- Closes the ring-shaped gap round an optical unit's barrel where it passes a metal bulkhead, so that 10 GHz noise can't get out.
- Datum: the bulkhead's face. The barrel, 2.92 mm in diameter, passes through a 3.02 mm opening.
- The unit's flange, 4.2 mm in diameter, stands 1.62 mm from the bulkhead and is wedged toward it at assembly.
- The flange's position varies by about 0.1 mm; contact must last at 0 to 70 °C.
- Slipped over the barrel by hand.
- Two per product, 1,000,000 a year.

A metal washer can't follow 0.1 mm of variation, so I use silicone filled with nickel-graphite, which conducts and stays elastic over the whole temperature range. The shape is a plain ring. Its bore is the barrel's 2.92 mm, so it stays put once slipped on, and its outside matches the 4.2 mm flange, which leaves a wall of 0.64 mm.

Thickness is the real choice. At 2.0 mm the ring is squeezed by 0.38 into the 1.62 gap, or 19%. With 0.1 mm of variation that moves between 14 and 24%, enough for contact without crushing the filled rubber. An even section and flat ends suit a transfer mould with many cavities, parted at an end face.

CAD program (CadQuery, mm):

```python
"""Port gasket. A ring of conductive silicone between bulkhead and flange, squeezed by 19% and drawn unsqueezed"""

import cadquery as cq

BARREL_D = 2.92
FLANGE_D = 4.2
GASKET_T = 2

result = (
    cq.Workplane("XY")
    .circle(FLANGE_D / 2)
    .circle(BARREL_D / 2)
    .extrude(GASKET_T)
)
```
